- Gives the thumb of a prosthetic hand its grip on a coin, a pen or a drinks can.
- It sits on the palm side of the thumb's end, a hard, round plastic nose. From the joint's axis the nose has a radius of 8.8 mm at 12 mm, 8.2 mm at 20 mm and 6.2 mm at 26.5 mm, and it closes at 31 mm.
- A seat up to 1.5 mm deep can be cut into the nose for it. The index finger's pad meets it about 24 mm from the axis.
- It presses with about 5 N in a pinch and about 7 N on a can.
- Hand sweat, skin grease, washing-up water.
- It wears, so a clinic must be able to replace it cheaply. 100 a year, in many sizes.

Hard plastic on a smooth can slips, so the contact face is nitrile rubber, which stands grease and water. At 1.5 mm it fits the depth allowed and still gives a little round a coin's edge.

The pad is flat across the thumb and curved along it. Let into a nose of about 7.3 mm radius, its underside finds a flat close to 8 mm wide, so the pad is 8 mm wide; a wider one would hang well over the sides. Along the thumb it is about 18 mm long on the outside, bent through 42° at 15 mm radius. It thus follows the nose toward its end and gives the index some tolerance in where it lands.

Because it curves only one way, it can be cut flat from sheet with a laser and glued in. That needs no mould, and a new size is only a new outline. The corners are rounded to 2 mm so they don't peel first.

The part in CadQuery (millimetres):

```python
"""Thumb pad. X runs across the thumb, Y along it and Z out of the contact face. The origin is on that face, halfway along one side edge, not on the joint's axis."""

import math
import cadquery as cq

LINER_CORNER = 2

length, radius = 8, 15  # length: across the thumb
middle, bend, end = 1, 21, 2.5  # panels from the middle outward: size along the thumb, the bend that follows
thickness = 1.5


def spot(angle, depth, along=0):
    """Y and Z of a point this far round the bend, below the contact face and on along the tangent."""
    a = math.radians(angle)
    return (
        middle + (radius - depth) * math.sin(a) + along * math.cos(a),
        -radius + (radius - depth) * math.cos(a) - along * math.sin(a),
    )


foam = (
    cq.Workplane("YZ")
    .moveTo(0, 0)
    .lineTo(middle, 0)
    .threePointArc(spot(bend / 2, 0), spot(bend, 0))
    .lineTo(*spot(bend, 0, end))
    .lineTo(*spot(bend, thickness, end))
    .lineTo(*spot(bend, thickness))
    .threePointArc(spot(bend / 2, thickness), (middle, -thickness))
    .lineTo(0, -thickness)
    .close()
    .extrude(length)
    .faces(">Y")
    .edges("not |X")
    .fillet(LINER_CORNER)
    .mirror("XZ", union=True)
)

result = foam
```
